In a disc-type tool magazine the lower pots slide on a flat ring track, made of six equal pieces that together cover 348.6°. Counted from the disc's axis, the iron body offers a faced seat from radius 323 to 343.5, with M6 threads at radius 333 in the middle of each piece and 24° to both sides; the sliding face lies 16 mm above this seat, and under one of the six a grease passage ends at radius 333, 5° anticlockwise of the middle. Each pot has two heels, 36 mm apart, whose flats are 9 mm long and cover radius 324 to 342; they press with 400 N together and move at up to 0.23 m/s, in grease, with chips and mist about and up to 30 K of warming. That makes 3,600 pieces a year.

Acetal slides well on greased plastic heels, and the load is low: 400 N / (2 × 9 × 18 mm) = 1.2 MPa. While one heel crosses a joint, the other carries everything and stands partly over a screw pocket, which takes 36 of its 162 mm²: 400 N / 126 mm² = 3.2 MPa, still little for acetal. I mill the strips from plate, 16 mm thick and as wide as the heels, from radius 324 to 342.

Acetal grows far more than iron. Over 30 K each half, 168 mm long, gains about 0.5 mm on the body. So the middle screw has a round hole and fixes the strip, while the outer two stand in slots with 2 mm between their centres. All three must be tightened lightly, to 1 N m, and secured with threadlocker: at a slot the M6 head has only 31 mm² of acetal under it, which 1 N m (about 0.8 kN) loads with 27 MPa. The usual 10 N m would crush the plastic and pin the ends. Each strip spans 57.9°, which leaves joints of 1.2 mm, enough for two growing ends.

At both ends the face falls by 0.8 mm over 4 mm, so a heel cannot catch on the next strip's edge. The screw heads sit in pockets 8 mm deep, 2 mm below the face. Every strip has the 4 mm grease hole, so all six are alike.

CAD program (FreeCAD, mm):

```python
"""Wear strip. A sixth of the flat track under the pots' heels. Its middle screw places it; it grows along the slots of the other two."""

import math
import FreeCAD as App
import Part
from FreeCAD import Vector

TRACK_R, TRACK_W, TRACK_H, TRACK_GAP = 333, 18, 16, 5.7  # the ring has one gap, which reaches so many degrees to each side of its middle
TRACK_R0, TRACK_R1 = TRACK_R - TRACK_W / 2, TRACK_R + TRACK_W / 2
STRIPS, STRIP_JOINT, STRIP_RAMP = 6, 0.2, (4, 0.8)  # degrees between two strips; the length and drop of the ramp at each end
STRIP_ANGLE = (360 - 2 * TRACK_GAP + STRIP_JOINT) / STRIPS
STRIP_SCREW_ANGLE, STRIP_SLOT, STRIP_FLOOR, GREASE_ANGLE, GREASE_D = 24, 2, 8, 5, 4
UP = Vector(0, 0, 1)


def polar(r, angle):
    return r * math.cos(math.radians(angle)), r * math.sin(math.radians(angle))


STRIP_SCREWS = [
    App.Placement(Vector(*polar(TRACK_R, STRIP_SCREW_ANGLE * k), STRIP_FLOOR), App.Rotation(UP, STRIP_SCREW_ANGLE * k))
    for k in (-1, 0, 1)
]
STRIP_GREASE = App.Placement(Vector(*polar(TRACK_R, GREASE_ANGLE), TRACK_H), App.Rotation())


def boss(d, z0, z1, place):
    """A round boss from z0 to z1 along the axis of the place."""
    return Part.makeCylinder(d / 2, z1 - z0, Vector(0, 0, z0)).transformed(place.toMatrix())


def slot(centres, width, z0, z1, place):
    """A slot along y of the place, from z0 to z1."""
    c, r = centres / 2, width / 2
    a, b = Vector(r, -c, z0), Vector(r, c, z0)
    e, f = Vector(-r, c, z0), Vector(-r, -c, z0)
    edges = [
        Part.LineSegment(a, b).toShape(),
        Part.Arc(b, Vector(0, c + r, z0), e).toShape(),
        Part.LineSegment(e, f).toShape(),
        Part.Arc(f, Vector(0, -c - r, z0), a).toShape(),
    ]
    solid = Part.Face(Part.Wire(edges)).extrude(Vector(0, 0, z1 - z0))
    return solid.transformed(place.toMatrix())


half, (run, drop) = (STRIP_ANGLE - STRIP_JOINT) / 2, STRIP_RAMP
strip = Part.makeCylinder(TRACK_R1, TRACK_H, Vector(), UP, 2 * half)
strip = strip.cut(Part.makeCylinder(TRACK_R0, TRACK_H)).rotated(Vector(), UP, -half)

for side in (-1, 1):
    x = TRACK_R - TRACK_W
    corners = [
        Vector(x, side * run, TRACK_H - 2 * drop),
        Vector(x, side * run, TRACK_H),
        Vector(x, -side * run, TRACK_H),
    ]
    ramp = Part.Face(Part.makePolygon(corners + corners[:1])).extrude(Vector(2 * TRACK_W, 0, 0))
    strip = strip.cut(ramp.rotated(Vector(), UP, side * half))

for d, depth in ((6.6, -STRIP_FLOOR), (11, TRACK_H - STRIP_FLOOR)):
    z0, z1 = sorted((0, depth))
    strip = strip.cut(boss(d, z0, z1, STRIP_SCREWS[1]))
    for screw in STRIP_SCREWS[::2]:
        strip = strip.cut(slot(STRIP_SLOT, d, z0, z1, screw))
strip = strip.cut(boss(GREASE_D, -TRACK_H, 0, STRIP_GREASE))

result = strip
Part.show(result)
```
